Each arm of a spraying drone carries a motor controller on top of its 40 mm round tube, in the propeller's downwash. The case holds, cools and seals the board. Yearly need: 16,000.

Datum: the tube's axis, at the board's middle; x toward the motor, z up. In mm:

- Board: 119 × 36 × 1.6, underside at z 28.5, M3 screws at x −36 and 38 on the centre line. Notches 9 long and 4.5 deep in both long edges, at x ±47.5, clear the case's flanks. Parts up to 5 tall on both faces.
- Transistor tops at z 31.1, in two rows at y ±7, centred on x 14. Pads 36 × 5 × 1 lie on them and need 0.25 squeeze.
- Heat: about 20 W in hover, estimated.
- Potting is poured with the case upside down, and air must escape.
- A lower shell closes round the tube, held by M3 screws at x ±47.5, z 19 on both flanks.
- Motor mount begins at x 66.
- Pesticide mist, hosing, 45 °C air.

Heat decides the material: the case must be its own heat sink. Die-cast A380 gives fins, bosses and walls in one shot, which suits 16,000 a year. Paint protects it.

The case is 127 mm long and 48 mm wide, and ends 2.5 mm short of the motor mount. Its underside is cut to the tube's radius, so it sits astride the tube.

Inside, the ceiling is at 36.5 mm, clear of the tall parts. Two lands come down to 31.85 mm over the transistors and squeeze the 1 mm pads to 0.75 mm. Heat then has a short way to the roof, where 24 cross fins, 6 mm high, add about 24 × 2 × 6 × 45 = 130 cm² of surface.

Two bosses take the board's screws, and four thick places in the flanks take the shell's. A tapped hole high in the inboard end lets air out during potting; a screw closes it once compound shows there. Upside down, the hole lies 2.4 mm below the board, so the last air must leave by the 0.7 mm gap round the board: pour at the outboard end with the inboard end raised 5 mm, and level the case for the last of the fill. The outside tapers by 3° above the ledge and 1° below, for the die.

CAD program (FreeCAD, mm):

```python
"""Controller case. Here x starts at the motor's axis: the brief's datum, the board's middle, is at x = -123.5 (ESC_MID)."""

import math
import FreeCAD as App
import Part
from FreeCAD import Vector

X, Y, Z = Vector(1, 0, 0), Vector(0, 1, 0), Vector(0, 0, 1)
SIDES = (-1, 1)
WALL = 2.5  # mouldings and die castings
DRAFT = 1
TUBE_D = 40
ESC_X0, ESC_X1, ESC_HALF = -187, -60, 24
ESC_SKIRT_Z, ESC_LEDGE_Z, ESC_ROOF_Z, ESC_FIN_Z = 10, 26, 39, 45
ESC_SKIRT_HALF, ESC_DRAFT = 21.5, 3
ESC_FINS, ESC_FIN_PITCH = 24, 5.2
ESC_SCREW_X, ESC_SCREW_Z = (-171, -76), 19
ESC_MID = (ESC_X0 + ESC_X1) / 2
ESC_BOARD_Z = 28.5
ESC_BOARD_HOLES = [(-36, 0), (38, 0)]
ESC_VENT_Z = 34
ESC_PAD, ESC_PAD_X, ESC_PAD_Y = (36, 5, 1), 14, 7  # thermal pads over the two rows of transistors
BOARD_T, FET_H, PAD_SQUEEZE = 1.6, 1, 0.25
ESC_PAD_Z = ESC_BOARD_Z + BOARD_T + FET_H


def outline(x0, x1, y0, y1, radius, z):
    """A rectangular wire at height z, its corners rounded by radius."""
    if not radius:
        return Part.makePolygon([Vector(x0, y0, z), Vector(x1, y0, z), Vector(x1, y1, z), Vector(x0, y1, z), Vector(x0, y0, z)])
    centres = [(x1 - radius, y0 + radius, -90), (x1 - radius, y1 - radius, 0), (x0 + radius, y1 - radius, 90), (x0 + radius, y0 + radius, 180)]
    arcs = []
    for cx, cy, start in centres:
        angles = [math.radians(start + turn) for turn in (0, 45, 90)]
        arcs.append([Vector(cx + radius * math.cos(a), cy + radius * math.sin(a), z) for a in angles])
    edges = []
    for last, arc in zip(arcs[-1:] + arcs, arcs):
        edges.append(Part.LineSegment(last[-1], arc[0]).toShape())
        edges.append(Part.Arc(*arc).toShape())
    return Part.Wire(edges)


def span(x0, x1, y0, y1, radius, z0, z1, draft):
    """A rounded block from z0 to z1, narrowing by draft on the way."""
    inset = abs(z1 - z0) * math.tan(math.radians(draft))
    base = outline(x0, x1, y0, y1, radius, z0)
    tip = outline(x0 + inset, x1 - inset, y0 + inset, y1 - inset, radius - inset if radius else 0, z1)
    return Part.makeLoft([base, tip], True, True)


def oblong(length, width, radius, at, z0, z1, draft):
    return span(at[0] - length / 2, at[0] + length / 2, at[1] - width / 2, at[1] + width / 2, radius, z0, z1, draft)


def post(point, d, z0, z1, draft):
    """A round boss, d across at z0, narrowing by draft toward z1."""
    height = abs(z1 - z0)
    tip = d / 2 - height * math.tan(math.radians(draft))
    return Part.makeCone(d / 2, tip, height, Vector(*point, z0), Z if z1 > z0 else -Z)


def drill(shape, bores):
    """Cuts bores, each (at, along, d, depth)."""
    return shape.cut([Part.makeCylinder(d / 2, depth + 0.2, at - along * 0.2, along) for at, along, d, depth in bores])


def esc_screw_axes():
    """Where each side screw meets the case's skirt, and the skirt's normal there."""
    y = ESC_SKIRT_HALF - (ESC_LEDGE_Z - ESC_SCREW_Z) * math.tan(math.radians(DRAFT))
    return [(Vector(x, side * y, ESC_SCREW_Z), App.Rotation(X, -side * DRAFT).multVec(Y * side)) for x in ESC_SCREW_X for side in SIDES]


def esc_vent():
    """On the case's inboard end: the vent's middle and the outward normal there."""
    at = Vector(ESC_X0 + (ESC_VENT_Z - ESC_LEDGE_Z) * math.tan(math.radians(ESC_DRAFT)), 0, ESC_VENT_Z)
    return at, App.Rotation(Y, ESC_DRAFT).multVec(-X)


def esc_board_bores(d, depth):
    return [(Vector(ESC_MID + x, y, ESC_BOARD_Z + BOARD_T), Z, d, depth) for x, y in ESC_BOARD_HOLES]


def esc_case_bores():
    vent, normal = esc_vent()
    return [(at, -out, 3, 7.5) for at, out in esc_screw_axes()] + esc_board_bores(3, 5.5) + [(vent, -normal, 3, 7)]


def esc_case_casting():
    ceiling = ESC_ROOF_Z - WALL
    room = span(ESC_X0 + 2.7, ESC_X1 - 2.7, -19.3, 19.3, 2, ESC_SKIRT_Z, ceiling, 1.8)
    bosses = [oblong(8, 12, 2, (x, side * 20), ceiling, ESC_SCREW_Z - 3.5, 1.8) for x in ESC_SCREW_X for side in SIDES]
    bosses.append(oblong(10, 7, 1, (ESC_X0, 0), ceiling, ESC_VENT_Z - 3.5, 2))
    bosses += [post((ESC_MID + x, y), 7, ceiling, ESC_BOARD_Z + BOARD_T, 2) for x, y in ESC_BOARD_HOLES]
    bosses += [oblong(ESC_PAD[0] + 1, ESC_PAD[1] + 0.5, 1, (ESC_MID + ESC_PAD_X, side * ESC_PAD_Y), ceiling, ESC_PAD_Z + ESC_PAD[2] - PAD_SQUEEZE, 2) for side in SIDES]
    room = room.cut(bosses)

    case = span(ESC_X0, ESC_X1, -ESC_HALF, ESC_HALF, 3, ESC_LEDGE_Z, ESC_ROOF_Z, ESC_DRAFT)
    skirt = span(ESC_X0, ESC_X1, -ESC_SKIRT_HALF, ESC_SKIRT_HALF, 3, ESC_LEDGE_Z, ESC_SKIRT_Z, DRAFT)
    fins = []
    for k in range(ESC_FINS):
        x = ESC_MID + (k - (ESC_FINS - 1) / 2) * ESC_FIN_PITCH
        fins.append(oblong(2.4, 2 * ESC_HALF - 3, 0, (x, 0), ESC_ROOF_Z, ESC_FIN_Z, 4))
    case = case.multiFuse([skirt] + fins).removeSplitter()
    case = case.cut(room)
    tube = Part.makeCylinder(TUBE_D / 2, ESC_X1 - ESC_X0 + 2, Vector(ESC_X0 - 1, 0, 0), X)
    return case.cut(tube)


case = esc_case_casting()
case = drill(case, esc_case_bores())
case = drill(case, esc_board_bores(2.5, 6.5))

result = case.removeSplitter()
Part.show(result)
```
